- Job: carries a cutting torch out over the plate from a small carriage, and lets it be wound in and out.
- Datum: the middle of the carriage's seat; outward is toward the torch.
- Seat: a 25 mm bore, 76 mm long. The bar slides in it 30 mm out and 233 mm in.
- Torch block: a 25 mm bore, 54 mm long, its middle 359 mm out. It slides 263 mm inward along the bar.
- Each has a pinion of 12 teeth, module 1, 20°, shifted 0.4, with its axis 17.9 mm from the bar's.
- Each has a key 5.97 mm wide and 16 mm long, a quarter turn clockwise from the pinion as seen from the torch, reaching in to 10.6 mm from the axis. The seat's key is 27 mm inward of its middle, the block's 15 mm outward. Each key goes in after the bar: it is laid in the bar's keyway, slid along into a keyway in the bore and pegged there by a screw.
- The bar must stop both slides at their outer ends.
- Load: 20 N hanging, 37 N with a hand on it, 361 mm beyond the seat.
- Spatter and dust; 3,000 a year.

The load is small, but the bar's own weight hangs over the plate too. A 25 mm tube with a 3.5 mm wall weighs 1.1 kg at 600 mm, where solid bar would weigh 2.3 kg. Under 37 N and its own weight the tube sees 14.6 N m, and 16 MPa through teeth and keyway. S355 has ample margin.

The rack is cut straight into the tube, so the outside stays round for both bores. The tooth roots leave 1.25 mm of wall and the keyway 1.5 mm.

One keyway, 6 mm wide, 2 mm deep and 447 mm long, serves both keys. Its outer end stops 4 mm short of the bar's end and keeps the block on; its inner end stops the bar 30 mm out.

The tube is sawn, keyseated and toothed, then ground, and chromed to 24.92 mm, so that spatter wipes off and the slides run freely. The keyway's 6 mm also holds over the chrome, as the keys have only 0.03 mm of play in it. The tail reaches 214 mm past the seat's middle and adds a little to the balance.

The part in CadQuery (millimetres):

```python
"""Crossbar. It lies along y with its teeth toward +x."""

import math
import cadquery as cq

MODULE = 1
PRESSURE_ANGLE = 20
TOOTH_PITCH = math.pi * MODULE
BAR_D = 25
BAR_WALL = 3.5
BAR_L = 600
BLOCK_Y = -359
BLOCK_L = 54
BAR_END = BLOCK_Y - BLOCK_L / 2
BAR_RUN_OUT = 30
BAR_PITCH_LINE = BAR_D / 2 - MODULE
SEAT_KEY_Y = 27
BLOCK_KEY_Y = -15
KEY_L = 16
KEY_W = 6
KEY_DEPTH = 2
KEY_PLAY = 0.03
SLIDE_PLAY = 0.08


def tan(degrees):
    return math.tan(math.radians(degrees))


def rack_teeth(gaps):
    """Tooth gaps along y, at whole pitches from the origin on the pitch line; the teeth point along x."""
    root, tip = -1.25 * MODULE, 0.92 * MODULE
    teeth = [
        (BAR_PITCH_LINE + h, k * TOOTH_PITCH + side * (TOOTH_PITCH / 4 + h * tan(PRESSURE_ANGLE)))
        for k in gaps
        for side, h in ((-1, tip), (-1, root), (1, root), (1, tip))
    ]
    outside = BAR_PITCH_LINE + 2
    return (
        cq.Workplane("XY")
        .polyline([*teeth, (outside, teeth[-1][1]), (outside, teeth[0][1])])
        .close()
        .extrude(BAR_D / 2, both=True)
    )


BAR_R = (BAR_D - SLIDE_PLAY) / 2
BAR_BORE, BAR_BREAK = BAR_D / 2 - BAR_WALL, 0.5
BAR_MOUTH = [(BAR_BORE, BAR_BREAK), (BAR_BORE + BAR_BREAK, 0), (BAR_R - 0.8, 0), (BAR_R, 0.8)]
CROSSBAR = [*[(r, BAR_END + y) for r, y in BAR_MOUTH], *[(r, BAR_END + BAR_L - y) for r, y in reversed(BAR_MOUTH)]]
BAR_GAPS = range(-119, 64)
KEY_ENDS = (BLOCK_Y + BLOCK_KEY_Y, SEAT_KEY_Y + BAR_RUN_OUT)

# A round-ended slot whose floor lies KEY_DEPTH into the bar
keyway = (
    cq.Workplane("XY", origin=(0, sum(KEY_ENDS) / 2, KEY_DEPTH - BAR_D / 2))
    .slot2D(KEY_ENDS[1] - KEY_ENDS[0] + KEY_L + KEY_PLAY, KEY_W, 90)
    .extrude(-2 * KEY_W)
)

bar = (
    cq.Workplane("XY")
    .polyline(CROSSBAR)
    .close()
    .revolve(360, (0, 0, 0), (0, 1, 0))
    .cut(keyway)
    .cut(rack_teeth(BAR_GAPS))
)

result = bar
```
